- The part closes the rear of a grapple tine, a box-shaped arm that holds logs.
- Datum: the tine's pivot axis; x toward the log, y up.
- It lies between two 12 mm cheek plates, 76 mm apart inside, and is welded to both.
- The cheeks' rear edge is an 85 mm radius about the pivot, then runs straight down x = −85 to (−85, −495), turns with a 43 mm radius, and ends at (62, −760).
- A 127 mm tube passes through the cheeks on the pivot axis.
- A 10 mm wear plate, welded to both cheeks, closes the tine's front. Its rear face runs from (78, −110) down to a bend at (−8, −485), and on to (76, −761).
- A log can press on one tine with up to 34 kN near (33, −586), away from the log's side. This puts the tine's rear in compression.
- Scraped by logs, wet, frozen at times.
- Needed: 12 a year.

Two separate cheeks would twist and buckle under a log that presses off-centre; with the wear plate in front, a back plate makes them a closed box. I choose 8 mm S355, laser-cut as a 76 mm strip, rolled at the top and bent once at the knee.

Its outer face lies 5 mm inside the cheeks' edges. That step makes a corner for the fillet weld, and the cheeks take the scraping instead of the weld.

At the top the strip is rolled through 50° about the pivot axis, to 72 mm inside radius, so it clears the 63.5 mm radius of the tube by 8.5 mm. The knee turns 29° with a 30 mm inside radius. With the 8 mm sheet and the 5 mm step, this is concentric with the cheeks' 43 mm corner.

CAD program (CadQuery, mm):

```python
"""Tine back."""

import math
import cadquery as cq

TINE_W = 100
CHEEK_T = 12
CHEEK_R = 85
BACK_T = 8
BACK_R = 30
BACK_SUNK = 5
TONG_KNEE, TONG_TIP = (-CHEEK_R, -495), (62, -760)


def polar(r, angle, centre=(0, 0)):
    return (centre[0] + r * math.cos(math.radians(angle)), centre[1] + r * math.sin(math.radians(angle)))


def heading(a, b):
    return math.degrees(math.atan2(b[1] - a[1], b[0] - a[0]))


def beside(path, gap):
    """The path moved sideways, to its left."""
    ways = [heading(a, b) for a, b in zip(path, path[1:])]
    turns = [(a, (b - a + 180) % 360 - 180) for a, b in zip(ways[:1] + ways, ways + ways[-1:])]
    return [polar(gap / math.cos(math.radians(turn / 2)), way + turn / 2 + 90, p) for p, (way, turn) in zip(path, turns)]


width = TINE_W

crown = CHEEK_R - BACK_SUNK
corner = (-crown, crown * math.tan(math.radians(25)))
path = [polar(corner[1] + 12, 40, corner), corner, *beside([(-CHEEK_R, 0), TONG_KNEE, TONG_TIP], BACK_SUNK)[1:]]
inside = beside(path, BACK_T)

result = (
    cq.Workplane("XY")
    .polyline([*path, *reversed(inside)])
    .close()
    .extrude(width / 2 - CHEEK_T, both=True)
)

# the bends, each with its inside radius first
for (x, y), r in (
    (inside[1], crown - BACK_T),
    (path[1], crown),
    (inside[2], BACK_R),
    (path[2], BACK_R + BACK_T),
):
    result = result.edges("|Z").edges(cq.selectors.NearestToPointSelector((x, y, 0))).fillet(r)
```
